Launch rail of a 1/32 drone display, fixed 22.4° nose up. Yearly need: 300. Five neighbours meet here.

Datum: hinge axis; x forward along the rail, z square to it, y left.

- **Base:** cheek pairs with 2.0 mm gaps centred at y ±7.7; 1.2 mm pins, 0.8 mm long, point inward from y ±8.7. The rail is lowered vertically.
- **Strut:** eye 2.2 mm across and 1.6 mm thick at x 25, z −2, with 1.4 mm pins 0.9 mm long on both sides; its shank runs forward, 64.5° below x.
- **Cradle:** two tenons from the front, 0.9 mm wide and 1.2 mm high, centred at z 0.3, outer faces at y ±6.7, tips at x 35.2, shoulders at x 39.3.
- **Drone:** belly seat at x −7.5, z 10.95, with a socket 1.4 mm wide and 3.5 mm deep. This alone places the drone lengthwise, against 0.04 N.
- **Connector box:** 1.1 mm pegs, 1.1 mm long, at x 5.6 and 11.0, z 0, on the face at y −8.6.

Five neighbours locate on this piece, so one print holds all their seats in relation to each other. It is resin, printed flat with supports underneath and the pedestal up.

Two side bars, 1.8 by 3.2 mm, fit the base's gaps with 0.1 mm a side. Their hinge seats are 0.8 mm deep and leave 1.0 mm of bar. These seats and the strut's clevis open plumb at 22.4°, so the rail drops onto all its pins in one movement.

The cradle's mortises are 1.4 mm high, and their front ends stop its shoulders.

A tapering column rises to the belly seat and ends in a 1.2 mm peg, 3.5 mm long, which takes the drone's slide.

The box gets one round socket, 1.3 mm wide, at the rear and a slot 1.7 mm long at the front. The rear one places the box; the slot only keeps it level and takes up error in the peg spacing.

The part in FreeCAD (millimetres):

```python
"""Rail frame."""

import math
import FreeCAD as App
import Part
from FreeCAD import Vector

GAP = 0.1  # glue line on each side of every peg, pin, bar and tenon: 0.2 in all, a push fit for prints
END_ROOM = 0.2  # beyond the tips of the cradle's tenons, so that neither bottoms before its joint is closed
LEAD_IN = 0.3  # chamfer on every peg, tenon, socket, pocket and cheek
PEG_D, PEG_L = 1.1, 1.1
WALL = 0.6  # free-standing plates, cheeks and ribs
EDGE_BREAK = 0.15
STEP = 0.1  # how far a feature is let into, or stands back from, the one that carries it
KNUCKLE_D, KNUCKLE_GAP = 0.5, 0.25  # piano hinges
STUD_D, STUD_H = 0.6, 0.3  # small hexagon heads
THROUGH = 30  # reach of a cut that goes right through
BELLY_SEAT_Z = -7.65
BELLY_PEG_D = 1.2
BELLY_PEG_L = 3.5
HINGE_Z = 20.4  # height of the rail's hinge above the floor
FOOT_PIVOT = (47.3, 6.1)  # the strut's foot: level distance forward of the hinge, height above the floor
HINGE_PIN_D = 1.2
HINGE_PIN_L = 0.8
RAIL_REAR, RAIL_FRONT, RAIL_Y, BAR_W, RAIL_H = -4.4, 37.6, 8.6, 1.8, 3.2
RAIL_INNER_Y = RAIL_Y - BAR_W
CROSS_BARS = (20.4, 29.7)
RAIL_SEAMS, RAIL_SEAM_W = (RAIL_REAR + BAR_W, CROSS_BARS[1] + BAR_W / 2), 0.1
HEAD_PIVOT = (25, -2)  # the strut's head: x, z
KEEL_T, KEEL_R = 1.5, 1.1
HINGE_FUNNEL, KEEL_FUNNEL = 1.2, 0.8  # length over which the seats of the hinge pins and the strut's pins widen
SPINE_W, SPINE_H = 5, 1.4
COVER, COVER_Y, COVER_PROUD, COVER_HOLE_D, COVER_KNUCKLES = (7.9, 5), 4.5, 0.2, 1.3, 6
PLUG_BRACKET, PLUG_D, PLUG_L, PLUG_STUD_Y = (1.8, 3.4, 1.3), 1, 0.4, 0.8
PLUG_PLATE_T, PLUG_SCREW_Y = 0.4, 1.1  # its face plate, and the screws beside the plug
LATCH_PROFILE = [(32.4, -1.4), (33.6, -1.4), (34.5, -2.6), (35, -2.6), (35, 0.6), (34.7, 0.9), (32.7, 0.9), (32.4, 0.6)]  # x, z
LATCH_W, LATCH_STUD, LATCH_FRONT = 1.7, (34.2, -0.5), max(x for x, _ in LATCH_PROFILE)
CRADLE_PIVOT_X, PIVOT_LUG_T, PIVOT_LUG_R, PIVOT_BOLT_D, PIVOT_RIB_L = 39.8, 0.7, 0.7, 0.9, 1.7
MORTISE_X, MORTISE_W = (35.4, 39.3), 1  # block inside each front lug: its floor runs the whole length, its roof to the bar's end
TENON_X, TENON_Z, TENON_H = LATCH_FRONT + END_ROOM, 0.3, 1.2  # the cradle's parallel tenons: tip, middle and height
PEDESTAL_X, PEDESTAL_PLATE, PEDESTAL_Z, PEDESTAL_STUD_PITCH = -7.5, 3.7, 2.9, 2.9
PEDESTAL_ARM, PEDESTAL_ARM_Y = [(-4, -1.3), (-4, 1.5), (-5.8, 3), (-9.1, 3), (-9, 1.4), (-8, -0.7), (-6.8, -1.3)], 0.9
COLUMN_FOOT, COLUMN_HEAD, COLUMN_R = (3.5, 1.5), (1.5, 1.4), 0.3
CHANNEL_W, CHANNEL_DEPTH, CHANNEL_DROP = 0.5, 0.25, 0.6  # between the column's two cheeks, front and back; it ends under the head
RELEASE_PIN_Z, RELEASE_PIN_D, RELEASE_PIN_L = 9, 0.9, 2.3
DRONE_AT = (40.5, 0, 18.6)  # the nose joint's centre
STRUT_L, STRUT_RISE = 32.1, 0.6  # its axis passes this far above the foot pin
EYE_D, EYE_T, EYE_PIN_D, EYE_PIN_L = 2.2, 1.6, 1.4, 0.9
PIVOT_BLOCK_H = 2
BOX_X = 8.3
STRAP_X = 2.7
BOX_SLOT = 0.4  # the front peg's socket is this much longer along the rail: the rear peg places the box, the front one only clocks it


def slope(x, z):
    return math.degrees(math.atan2(z, x))


def corner(a, b, opposite):
    """A triangle's angle between its sides a and b."""
    return math.degrees(math.acos((a * a + b * b - opposite * opposite) / (2 * a * b)))


HINGE = Vector(0, 0, HINGE_Z)
FOOT = Vector(FOOT_PIVOT[0], 0, FOOT_PIVOT[1])
BASE_SIDE, RAIL_SIDE, STRUT_SIDE = (FOOT - HINGE).Length, math.hypot(*HEAD_PIVOT), math.hypot(STRUT_L, STRUT_RISE)
BASE_FALL = slope(FOOT.x, HINGE.z - FOOT.z)
ELEVATION = corner(BASE_SIDE, RAIL_SIDE, STRUT_SIDE) - BASE_FALL - slope(*HEAD_PIVOT)
STRUT_ANGLE = corner(BASE_SIDE, STRUT_SIDE, RAIL_SIDE) + BASE_FALL - slope(STRUT_L, STRUT_RISE)
SIDES = (1, -1)


def box(length, width, height, centre):
    """A box about its centre."""
    return Part.makeBox(length, width, height, Vector(*centre) - Vector(length, width, height) * 0.5)


def prism(corners, way):
    return Part.Face(Part.makePolygon(corners + corners[:1])).extrude(way)


def side_plate(outline, y, thickness):
    """A plate with its outline in x and z; a positive thickness goes from y toward +y."""
    return prism([Vector(x, y, z) for x, z in outline], Vector(0, thickness, 0))


def rod(a, b, d):
    a, b = Vector(*a), Vector(*b)
    return Part.makeCylinder(d / 2, (b - a).Length, a, b - a)


def cross_rod(x, y, z, d):
    """A rod across the middle plane, from -y to y."""
    return rod((x, -y, z), (x, y, z), d)


def hex_head(at, way, d=STUD_D, h=STUD_H):
    """A hexagon head with corners fore and aft if it points up, else above and below."""
    at, way = Vector(*at), Vector(*way)
    u = Vector(1, 0, 0) if way.z else Vector(0, 0, 1)
    v = way.cross(u)
    angles = [math.radians(60 * k) for k in range(6)]
    return prism([at + u * (d / 2 * math.cos(t)) + v * (d / 2 * math.sin(t)) for t in angles], way * h)


def peg(at, way, d=PEG_D, length=PEG_L, edge=LEAD_IN):
    at, way = Vector(*at), Vector(*way)
    shank = Part.makeCylinder(d / 2, length - edge, at, way)
    return shank.fuse(Part.makeCone(d / 2, d / 2 - edge, edge, at + way * (length - edge), way))


def boss(at, way, d, length):
    """A round stub that enters nothing: its edge is only broken."""
    return peg(at, way, d, length, EDGE_BREAK)


def socket(at, way, d=PEG_D, depth=PEG_L + GAP):
    """The hole for a peg, with its lead-in and room for glue."""
    r = d / 2 + GAP
    at, way = Vector(*at), Vector(*way)
    return Part.makeCylinder(r, depth, at, way).fuse(Part.makeCone(r + LEAD_IN, r, LEAD_IN, at, way))


def open_slot(d, angle, funnel, widen=LEAD_IN):
    """A seat that bears on a pin of diameter d at the origin, and widens toward angle, over the length funnel, to lead the pin in."""
    r, length = d / 2 + GAP, RAIL_H + d
    arc = Part.Arc(Vector(GAP, 0, r), Vector(GAP - r, 0, 0), Vector(GAP, 0, -r)).toShape()
    points = [(0, -r), (funnel, -r - widen), (length, -r - widen), (length, r + widen), (funnel, r + widen), (0, r)]
    flanks = Part.makePolygon([Vector(GAP + x, 0, z) for x, z in points])
    return Part.Face(Part.Wire([arc] + flanks.Edges)).rotated(Vector(0, 0, 0), Vector(0, -1, 0), angle)


def tapered_lug(a, b, radii, y):
    """Two circles and the straight flanks between them, at y; a and b are x and z."""
    a, b, (ra, rb) = Vector(a[0], y, a[1]), Vector(b[0], y, b[1]), radii
    length = (b - a).Length
    along = (b - a) * (1 / length)
    angle = math.degrees(math.acos((ra - rb) / length))
    flanks = [App.Rotation(Vector(0, -1, 0), s * angle).multVec(along) for s in SIDES]
    return Part.Wire([
        Part.Arc(a + flanks[0] * ra, a - along * ra, a + flanks[1] * ra).toShape(),
        Part.LineSegment(a + flanks[1] * ra, b + flanks[1] * rb).toShape(),
        Part.Arc(b + flanks[1] * rb, b + along * rb, b + flanks[0] * rb).toShape(),
        Part.LineSegment(b + flanks[0] * rb, a + flanks[0] * ra).toShape(),
    ])


def slotted_socket(x, y, travel):
    """A peg's socket toward +y, drawn out by travel along x, with its lead-in and room for glue."""
    r = PEG_D / 2 + GAP
    a, b = (x - travel / 2, 0), (x + travel / 2, 0)
    slot = Part.Face(tapered_lug(a, b, (r, r), y)).extrude(Vector(0, PEG_L + GAP, 0))
    mouth = tapered_lug(a, b, (r + LEAD_IN, r + LEAD_IN), y)
    throat = tapered_lug(a, b, (r, r), y + LEAD_IN)
    return slot.fuse(Part.makeLoft([mouth, throat], True, True))


def piano_hinge(a, b, count):
    """Knuckles from a to b, in a straight line."""
    a, b = Vector(*a), Vector(*b)
    ends = [a + (b - a) * (k / count) for k in range(count + 1)]
    return [rod(p, q - (q - p) * (KNUCKLE_GAP / (q - p).Length), KNUCKLE_D) for p, q in zip(ends, ends[1:])]


def rounded_rectangle(length, width, r, z):
    x, y, k = length / 2, width / 2, r * (1 - math.sqrt(0.5))
    corners = [
        (Vector(x, y - r, z), Vector(x - k, y - k, z), Vector(x - r, y, z)),
        (Vector(r - x, y, z), Vector(k - x, y - k, z), Vector(-x, y - r, z)),
        (Vector(-x, r - y, z), Vector(k - x, k - y, z), Vector(r - x, -y, z)),
        (Vector(x - r, -y, z), Vector(x - k, k - y, z), Vector(x, r - y, z)),
    ]
    edges = []
    for arc, following in zip(corners, corners[1:] + corners[:1]):
        edges += [Part.Arc(*arc).toShape(), Part.LineSegment(arc[2], following[0]).toShape()]
    return Part.Wire(edges)


def pedestal():
    """The ribbed column that carries the drone's belly; z as the rail's."""
    foot_z, top_z = PEDESTAL_Z + WALL, DRONE_AT[2] + BELLY_SEAT_Z
    plate = Part.Face(rounded_rectangle(PEDESTAL_PLATE, PEDESTAL_PLATE, COLUMN_R, PEDESTAL_Z)).extrude(Vector(0, 0, WALL))
    pitch = PEDESTAL_STUD_PITCH / 2
    studs = [hex_head((i * pitch, j * pitch, PEDESTAL_Z - STUD_H), (0, 0, 1), h=WALL + 2 * STUD_H) for i in SIDES for j in SIDES]
    column = Part.makeLoft([rounded_rectangle(*size, COLUMN_R, z) for z, size in ((foot_z, COLUMN_FOOT), (top_z, COLUMN_HEAD))], True, False)
    # channels
    foot, head = COLUMN_FOOT[0] / 2 - CHANNEL_DEPTH, COLUMN_HEAD[0] / 2 - CHANNEL_DEPTH
    for s in SIDES:
        channel = [(s * foot, foot_z), (s * THROUGH, foot_z), (s * THROUGH, top_z - CHANNEL_DROP), (s * head, top_z - CHANNEL_DROP)]
        column = column.cut(side_plate(channel, -CHANNEL_W / 2, CHANNEL_W))
    # side ribs
    rib_top = COLUMN_HEAD[1] / 2 + STEP
    rib = [(-PEDESTAL_PLATE / 2, foot_z), (PEDESTAL_PLATE / 2, foot_z), (rib_top, RELEASE_PIN_Z), (-rib_top, RELEASE_PIN_Z)]
    ribs = prism([Vector(-WALL / 2, y, z) for y, z in rib], Vector(WALL, 0, 0))
    release_pin = cross_rod(0, RELEASE_PIN_L / 2, RELEASE_PIN_Z, RELEASE_PIN_D)
    belly_peg = peg((0, 0, top_z), (0, 0, 1), BELLY_PEG_D, BELLY_PEG_L)
    return column.multiFuse([plate, *studs, ribs, release_pin, belly_peg]).removeSplitter()


top, bay_x, bay_l = RAIL_H / 2, sum(CROSS_BARS) / 2, CROSS_BARS[1] - CROSS_BARS[0]
plumb = -90 - ELEVATION  # the pins' seats open straight down
lug_y, keel_y = RAIL_INNER_Y + PIVOT_LUG_T, EYE_T / 2 + GAP
lug = ((RAIL_FRONT - MORTISE_W / 2, 0), (CRADLE_PIVOT_X, 0), (top - STEP, PIVOT_LUG_R))
mortise_rear, ledge_end = MORTISE_X
floor_z, roof_z = TENON_Z - TENON_H / 2 - GAP, TENON_Z + TENON_H / 2 + GAP
keel_outline = [(CROSS_BARS[0], -top), (HEAD_PIVOT[0], HEAD_PIVOT[1] - KEEL_R), (CROSS_BARS[1], -top), (CROSS_BARS[1], 0), (CROSS_BARS[0], 0)]

# side bar and its seams
bar = Part.makeBox(RAIL_FRONT - RAIL_REAR, BAR_W, RAIL_H, Vector(RAIL_REAR, RAIL_INNER_Y, -top))
for x in RAIL_SEAMS:
    bar = bar.cut(box(RAIL_SEAM_W, 2 * RAIL_SEAM_W, THROUGH, (x, RAIL_Y, 0)))
for x in CROSS_BARS:
    for s in SIDES:
        bar = bar.cut(box(RAIL_SEAM_W, BAR_W, 2 * RAIL_SEAM_W, (x + s * BAR_W / 2, RAIL_Y - BAR_W / 2, top)))
# blind seat for the hinge pin
hinge_seat = open_slot(HINGE_PIN_D, plumb, HINGE_FUNNEL).translated(Vector(0, RAIL_Y, 0))
bar = bar.cut(hinge_seat.extrude(Vector(0, -HINGE_PIN_L, 0)))

# front lug with its rib and bolt
front_lug = Part.Face(tapered_lug(*lug, RAIL_INNER_Y)).extrude(Vector(0, PIVOT_LUG_T, 0))
front_lug = front_lug.makeChamfer(LEAD_IN, [e for e in front_lug.Edges if abs(e.CenterOfMass.y - RAIL_INNER_Y) < 1e-4])
lug_rib = prism(
    [Vector(RAIL_FRONT, RAIL_Y, -WALL / 2), Vector(RAIL_FRONT, lug_y, -WALL / 2), Vector(RAIL_FRONT + PIVOT_RIB_L, lug_y, -WALL / 2)],
    Vector(0, 0, WALL),
)
lug_bolt = hex_head((CRADLE_PIVOT_X, lug_y, 0), (0, 1, 0), PIVOT_BOLT_D)

# mortise for the cradle's tenon, with a lead-in on floor and roof
mortise_y, mortise_t = RAIL_INNER_Y - MORTISE_W, MORTISE_W + LEAD_IN
mortise = Part.Face(tapered_lug(*lug, mortise_y)).extrude(Vector(0, mortise_t, 0))
mortise = mortise.common(Part.makeBox(ledge_end - mortise_rear, mortise_t, RAIL_H, Vector(mortise_rear, mortise_y, -top)))
mortise = mortise.multiFuse([
    Part.makeBox(RAIL_FRONT - mortise_rear, mortise_t, RAIL_H, Vector(mortise_rear, mortise_y, -top)),
    Part.makeBox(ledge_end - mortise_rear, mortise_t, PIVOT_BLOCK_H, Vector(mortise_rear, mortise_y, -PIVOT_BLOCK_H / 2)),  # its end stops the cradle's shoulder
]).removeSplitter()
floor = [(TENON_X, floor_z), (ledge_end - LEAD_IN, floor_z), (ledge_end, floor_z - LEAD_IN), (ledge_end, top), (RAIL_FRONT, top)]
roof = [(RAIL_FRONT, roof_z + LEAD_IN), (RAIL_FRONT - LEAD_IN, roof_z), (TENON_X, roof_z)]
mortise = mortise.cut(side_plate(floor + roof, mortise_y, mortise_t))

# latch
latch = side_plate(LATCH_PROFILE, RAIL_INNER_Y, -LATCH_W)
latch_stud = hex_head((LATCH_STUD[0], RAIL_INNER_Y - LATCH_W, LATCH_STUD[1]), (0, -1, 0))

# hinged cover
cover_z = top + COVER_PROUD - WALL
cover = box(*COVER, WALL, (bay_x, COVER_Y, cover_z + WALL / 2))
cover = cover.cut(Part.makeCylinder(COVER_HOLE_D / 2, WALL, Vector(bay_x, COVER_Y, cover_z)))
knuckles = piano_hinge(*[(bay_x + (s * COVER[0] - KNUCKLE_GAP) / 2, COVER_Y - COVER[1] / 2, top + COVER_PROUD - STEP) for s in SIDES], COVER_KNUCKLES)

# one cheek of the strut's clevis, with a lead-in along its lower edges
keel = side_plate(keel_outline, keel_y, KEEL_T)
keel = keel.makeChamfer(LEAD_IN, [e for e in keel.Edges if abs(e.CenterOfMass.y - keel_y) < 1e-4 and e.CenterOfMass.z < -top])
# seat for the strut's pin
pin_seat = open_slot(EYE_PIN_D, plumb, KEEL_FUNNEL).translated(Vector(HEAD_PIVOT[0], keel_y, HEAD_PIVOT[1]))
keel = keel.cut(pin_seat.extrude(Vector(0, EYE_PIN_L, 0)))
keel_bolt = hex_head((HEAD_PIVOT[0], keel_y + KEEL_T, HEAD_PIVOT[1]), (0, 1, 0), PIVOT_BOLT_D)

pedestal_arm = side_plate(PEDESTAL_ARM, PEDESTAL_ARM_Y - WALL / 2, WALL)

left_side = bar.multiFuse([
    front_lug, lug_rib, lug_bolt, mortise, latch, latch_stud, cover, *knuckles, keel, keel_bolt, pedestal_arm,
]).removeSplitter()

cross_bars = [box(BAR_W, 2 * RAIL_INNER_Y, RAIL_H, (x, 0, 0)) for x in (RAIL_REAR + BAR_W / 2, *CROSS_BARS)]
# spine between the covers
spine = box(bay_l, SPINE_W, SPINE_H, (bay_x, 0, SPINE_H / 2))

# web between the keel's cheeks, with a bed for the strut's eye
web = side_plate([(x, z + LEAD_IN) for x, z in keel_outline], -keel_y, 2 * keel_y)
for angle, widen in ((plumb, LEAD_IN), (-STRUT_ANGLE - ELEVATION, 0)):
    bed = open_slot(EYE_D, angle, KEEL_FUNNEL, widen).translated(Vector(HEAD_PIVOT[0], -keel_y, HEAD_PIVOT[1]))
    web = web.cut(bed.extrude(Vector(0, 2 * keel_y, 0)))

# umbilical bracket
bracket_x = CROSS_BARS[0] - (BAR_W + PLUG_BRACKET[0]) / 2
bracket_rear, bracket_top = bracket_x - PLUG_BRACKET[0] / 2, PLUG_BRACKET[2]
bracket = box(*PLUG_BRACKET, (bracket_x, 0, bracket_top / 2))
bracket = bracket.cut(box(RAIL_SEAM_W, PLUG_BRACKET[1], 2 * RAIL_SEAM_W, (bracket_rear + PLUG_PLATE_T, 0, bracket_top)))
plug_studs = [hex_head((bracket_x, s * PLUG_STUD_Y, bracket_top), (0, 0, 1)) for s in SIDES]
plug = boss((bracket_rear, 0, bracket_top / 2), (-1, 0, 0), PLUG_D, PLUG_L)
plug_screws = [hex_head((bracket_rear, s * PLUG_SCREW_Y, bracket_top / 2), (-1, 0, 0)) for s in SIDES]

rail = left_side.multiFuse([
    left_side.mirror(Vector(0, 0, 0), Vector(0, 1, 0)),
    *cross_bars, spine, web, bracket, *plug_studs, plug, *plug_screws,
    pedestal().translated(Vector(PEDESTAL_X, 0, 0)),
]).removeSplitter()

# hole and slot for the connector box
rail = rail.cut(socket((BOX_X - STRAP_X, -RAIL_Y, 0), (0, 1, 0)))
rail = rail.cut(slotted_socket(BOX_X + STRAP_X, -RAIL_Y, BOX_SLOT))

result = rail.removeSplitter()
Part.show(result)
```
